- Closes the compressor bay of a cabinet air conditioner at the front. Outdoor air and spray are behind it, the cabinet's clean air in front, and the two must never mix.
- Datum: x from the middle, z up from the unit's underside, y forward from the case's lips.
- The case is 508 mm wide. An upper cover begins at z 330.5.
- M4 standoffs end at y 10.8: x ±243, z 78 and 280; x ±175, z 11. There are none along the top edge.
- A sponge frame, 20 mm wide and 16 mm thick when free, lies between cover and lips. Its outer edge runs at x ±250.5, z 3.5 and z 328. Squeezed, it pushes with about 0.5 N per mm of length.
- A stiffening bar crosses the cover's back, from z 262 to 306.
- It must come off only with a tool. 2,000 a year.

A wall between two air streams should have as few openings as possible, so this is a plain tray with six screw holes. It measures 504 x 327.5 mm, in 1.2 mm galvanised steel, cut on a turret punch, bent and powder coated.

On its standoffs the cover's back stands 10.8 mm from the lips and squeezes the 16 mm sponge by a third. The edges fold back 10 mm and stop 2 mm short of the lips, so they can't hold the cover off its seal.

Folding leaves a small relief at each corner that reaches 2.4 mm in from the edges. The sponge begins 1.5 mm in, so air and water could slip under it there. I weld the corners shut and grind them.

The sponge pushes on the top edge with 0.5 x 501 = 250 N, and no screws hold it there. The fold stiffens that edge, and the bar behind the cover takes the rest.

Screw holes of 5.5 mm leave the M4 screws 0.75 mm each way.

CAD program (FreeCAD, mm):

```python
"""Lower cover. It parts the outdoor air from the cabinet's, so its corners are welded shut and ground; the beads are not drawn.

x and z are the brief's, but y runs back from the cover's front face, which stands 12 mm in front of the case's lips.
"""

import math

import FreeCAD as App
import Part
from FreeCAD import Vector

SHEET = 1.2  # every bend has an inside radius of one thickness
CORNER_EAR = 1
M4_LOOSE = 5.5
WIDTH = 508
HALF = WIDTH / 2
SEAM_Z, SEAM_GAP, COVER_INSET, COVER_RETURN = 330, 1, 2, 10
COVER_X = (COVER_INSET - HALF, HALF - COVER_INSET)
LOWER_Z = (COVER_INSET, SEAM_Z - SEAM_GAP / 2)
SCREW_EDGE = 11
SIDE_SCREW_X, END_SCREW_XS = HALF - SCREW_EDGE, (-175, 175)
LOWER_SCREW_ZS = (78, 280)
LOWER_SCREWS = [(s * SIDE_SCREW_X, z) for s in (-1, 1) for z in LOWER_SCREW_ZS] + [(x, SCREW_EDGE) for x in END_SCREW_XS]


def flange(start, out, run, length, t=SHEET, ear=0):
    """A square bend and its leg, turned back (+y) from an edge of the flat sheet.
    start: the edge's first corner, on the front; out: away from the sheet; run: along the whole edge;
    length: outside; ear: how far the leg overhangs its bend."""
    def at(across, back):
        return start + out * across + Vector(0, back, 0)

    c = math.sqrt(0.5)
    bend = Part.Wire([
        Part.Arc(at(0, 0), at(2 * t * c, 2 * t * (1 - c)), at(2 * t, 2 * t)).toShape(),
        Part.LineSegment(at(2 * t, 2 * t), at(t, 2 * t)).toShape(),
        Part.Arc(at(t, 2 * t), at(t * c, t * (2 - c)), at(0, t)).toShape(),
        Part.LineSegment(at(0, t), at(0, 0)).toShape(),
    ])
    leg = Part.makePolygon([at(t, 2 * t), at(2 * t, 2 * t), at(2 * t, length), at(t, length), at(t, 2 * t)])
    overhang = run * (ear / run.Length)
    return [
        Part.Face(bend).extrude(run),
        Part.Face(leg).translated(overhang * -1).extrude(run + overhang * 2),
    ]


def round_holes(points, d):
    """A punch through the sheet at each of the points."""
    return [Part.makeCylinder(d / 2, SHEET + 2, Vector(x, -1, z), Vector(0, 1, 0)) for x, z in points]


# the flat of the sheet, between the bends
x0, x1 = COVER_X[0] + 2 * SHEET, COVER_X[1] - 2 * SHEET
z0, z1 = LOWER_Z[0] + 2 * SHEET, LOWER_Z[1] - 2 * SHEET
sheet = Part.makeBox(x1 - x0, SHEET, z1 - z0, Vector(x0, 0, z0))
sheet = sheet.cut(round_holes(LOWER_SCREWS, M4_LOOSE))

across, up = Vector(x1 - x0, 0, 0), Vector(0, 0, z1 - z0)
flanges = []
for start, out, run in (
    (Vector(x0, 0, z0), Vector(-1, 0, 0), up),  # left
    (Vector(x1, 0, z0), Vector(1, 0, 0), up),  # right
    (Vector(x0, 0, z0), Vector(0, 0, -1), across),  # low
    (Vector(x0, 0, z1), Vector(0, 0, 1), across),  # high
):
    flanges += flange(start, out, run, COVER_RETURN, ear=CORNER_EAR)

result = sheet.multiFuse(flanges).removeSplitter()
Part.show(result)
```
